Please design the body of a rover that carries electronics outdoors. One is needed. Datum: middle of the wheelbase, z 0 on the chassis's top; rear is +y.

- Chassis: M3 screws at (±50, ±110) and (±66, -30). Its tub, 138 x 204 mm, must stay open upward.
- Electronics deck, 152 x 254 mm, centred at y 7, cut away where x is over -21.5 and y over 95: rests at z 7.8, screws at (±68, -113), (±72.5, 46), (-68, 128), (-30, 128).
- Lid: closes at z 99, reaches back to y 152, and bears 15 N. Its screw lugs end at x ±78.5, at y ±68, z 92.
- Tyres: inner faces at x ±93.
- Rear wall: M12 fuse holder at x 36 and M12 switch at x 0, both z 58. The toggle stands 23 mm out of its panel and must stay under the lid.
- A charger giving off 3 W stands inside at x -48, near the rear wall.

This is a large, lightly loaded shell with many odd openings, wanted once. I print it in PLA, open side up, with 2.4 mm walls and a 3 mm floor.

The box is 159 x 266 x 99 mm. Between the wheels it widens to 162 mm, so that the inner wall stands 0.1 mm off the lid's lugs and the side screws pull without bending it. A sill 166 mm wide runs along the foot, still 10 mm from the tyres.

The floor is cut away over the tub. Six posts carry the deck at z 7.8.

The rear wall is at y 140. A toggle fitted there directly would end at 163, outside the lid. I sink the switch in a well 14 mm deep, which brings the tip to 149. The well's roof and floor slope at 45 degrees, so they need no support. Seven slots of 3 x 22 mm vent the charger, high in the wall under the lid's overhang. That overhang is only 12 mm and the slots reach 30 mm below it, so alone it would let rain that slants more than 22 degrees fall on the charger. A hood therefore covers the slots, open only downward, 8 mm clear of the wall and reaching down to z 64, 5 mm below them. It is printed with the box: ribs between the slots rise from the wall at 45 degrees and carry its front, so it needs no support either. It adds 10.4 mm to the box's length and ends at y 150.4, still under the lid.

Between the ribs the hood leaves seven ways of 5.4 x 8 mm, 302 mm² against the slots' 462. That is enough for 3 W: the box's four walls, 0.084 m² at about 4 W/m²K, would shed it at a rise of 9 K even without a draught.

The part in build123d (millimetres):

```python
"""Body box. Here z counts from the ground: the chassis's top, z 0 in the brief, is at z 88."""

from math import radians, tan
from build123d import *

TYRE_D = 130
AXLE_Z = TYRE_D / 2
HOUSING_HALF = 26
HOUSING_DROP = 3
HOUSING_Z = AXLE_Z - HOUSING_DROP
CHASSIS_TOP = HOUSING_Z + HOUSING_HALF
TUB_W = 144
TUB_L = 204
TUB_WALL = 3
BOX_HOLES = [(s * x, y) for s in (-1, 1) for x, y in ((50, -110), (66, -30), (50, 110))]
M3_CLEAR = 3.4
M3_WIDE = 3.8
LARGE_PILOT = 2.3
BODY_Y, BOX_W, BOX_L, BOX_H, BOX_WALL, BOX_FLOOR = 7, 159, 266, 99, 2.4, 3
WAIST_W, WAIST_L, SILL_W, SILL_H = 162, 204, 166, 3
BOX_TOP = CHASSIS_TOP + BOX_H
LID_LUG_Y = 68
LID_SCREW_Z = BOX_TOP - 7
REAR_WALL = BODY_Y + BOX_L / 2
PANEL_Z, FUSE_X, SWITCH_X, PANEL_THREAD = 146, 36, 0, 12
WELL_W, WELL_H, WELL_DEPTH = 34, 24, 14  # the toggle's tip stays inside the lid's edge
VENTS_AT, VENT, VENT_PITCH, VENTS = (-48, 168), (3, 22), 7, 7  # under the lid's eave, over the charger
VENT_CLEAR, VENT_FOOT, VENT_RIB = 8, 152, 1.6  # the vents' hood stays inside the lid's edge
DECK_POST = 4.8
DECK_Z = CHASSIS_TOP + BOX_FLOOR + DECK_POST
DECK_HOLES = [(s * x, y) for s in (-1, 1) for x, y in ((68, -113), (72.5, 46))] + [(-68, 128), (-30, 128)]


def frame(at, normal, x_dir=None):
    return Location(Plane(origin=at, z_dir=normal, x_dir=x_dir))


REAR = (0, 1, 0)
PANELS = [frame((x, y, PANEL_Z), REAR, (1, 0, 0)) for x, y in ((FUSE_X, REAR_WALL), (SWITCH_X, REAR_WALL - WELL_DEPTH))]
LID_LUGS = [(s, e * LID_LUG_Y) for s in (1, -1) for e in (-1, 1)]
LOW = (Align.CENTER, Align.CENTER, Align.MIN)
CUT = Mode.SUBTRACT


def rods(d, zs, places=((0, 0),), mode=Mode.ADD):
    with Locations(*[(x, y, min(zs)) for x, y in places]):
        Cylinder(d / 2, abs(zs[1] - zs[0]), align=LOW, mode=mode)


def slab(w, length, r, zs, at=(0, 0), mode=Mode.ADD):
    with BuildSketch(Plane(origin=(*at, min(zs)))) as outline:
        RectangleRounded(w, length, r)
    extrude(outline.sketch, abs(zs[1] - zs[0]), mode=mode)


floor = CHASSIS_TOP + BOX_FLOOR
with BuildPart() as box:
    with BuildSketch(Plane.XY.offset(CHASSIS_TOP)):
        with Locations((0, BODY_Y)):
            RectangleRounded(BOX_W, BOX_L, 2)
        RectangleRounded(WAIST_W, WAIST_L, 1)
    extrude(amount=BOX_H)
    slab(SILL_W, WAIST_L, 1.5, (CHASSIS_TOP, CHASSIS_TOP + SILL_H))
    with BuildSketch(Plane.XY.offset(floor)):
        with Locations((0, BODY_Y)):
            RectangleRounded(BOX_W - 2 * BOX_WALL, BOX_L - 2 * BOX_WALL, 1)
        Rectangle(WAIST_W - 2 * BOX_WALL, WAIST_L - 2 * BOX_WALL)
    extrude(amount=BOX_H, mode=CUT)
    # the floor is open over the tub, and carries the deck on posts
    slab(TUB_W - 2 * TUB_WALL, TUB_L, 4, (CHASSIS_TOP, floor), mode=CUT)
    rods(10, (CHASSIS_TOP, floor), BOX_HOLES)
    rods(M3_WIDE, (CHASSIS_TOP, floor), BOX_HOLES, CUT)
    rods(8, (CHASSIS_TOP, DECK_Z), DECK_HOLES)
    rods(LARGE_PILOT, (CHASSIS_TOP, DECK_Z), DECK_HOLES, CUT)
    # the main switch's well, with a roof and a floor that print without support, and the vents
    for wall, mode in ((BOX_WALL, Mode.ADD), (0, CUT)):
        back, half = REAR_WALL - WELL_DEPTH - wall, WELL_H / 2 + wall * tan(radians(22.5))
        with BuildSketch(Plane(origin=(SWITCH_X, 0, PANEL_Z), x_dir=REAR, z_dir=(1, 0, 0))):
            Polygon((back, -half), (REAR_WALL, back - REAR_WALL - half), (REAR_WALL, REAR_WALL - back + half), (back, half), align=None)
        extrude(amount=WELL_W / 2 + wall, both=True, mode=mode)
    with BuildSketch(Plane.XZ.offset(-REAR_WALL)):
        with Locations(VENTS_AT):
            with GridLocations(VENT_PITCH, 0, VENTS, 1):
                Rectangle(*VENT)
    extrude(amount=BOX_WALL, mode=CUT)
    # the vents' hood, open only downward; ribs between the slots rise from the wall at 45 degrees and carry its front
    depth, top = VENT_CLEAR + BOX_WALL, VENTS_AT[1] + VENT[1] / 2
    with BuildSketch(Plane(origin=(VENTS_AT[0], 0, 0), x_dir=REAR, z_dir=(1, 0, 0))):
        Polygon((REAR_WALL, VENT_FOOT - depth), (REAR_WALL + depth, VENT_FOOT), (REAR_WALL + depth, top + BOX_WALL), (REAR_WALL, top + 2 * BOX_WALL), align=None)
    extrude(amount=(VENTS * VENT_PITCH + VENT_RIB) / 2, both=True)
    with BuildSketch(Plane.XZ.offset(-REAR_WALL - VENT_CLEAR)):
        with Locations((VENTS_AT[0], top)):
            with GridLocations(VENT_PITCH, 0, VENTS, 1):
                Rectangle(VENT_PITCH - VENT_RIB, 2 * VENT[1], align=(Align.CENTER, Align.MAX))
    extrude(amount=VENT_CLEAR, mode=CUT)
    # lid screws, fuse holder and main switch
    with Locations(*[frame((s * WAIST_W / 2, y, LID_SCREW_Z), (s, 0, 0)) for s, y in LID_LUGS]):
        rods(M3_CLEAR, (-BOX_WALL, 0), mode=CUT)
    with Locations(*PANELS):
        rods(PANEL_THREAD + 0.4, (-BOX_WALL, 0), mode=CUT)

result = box.part
```
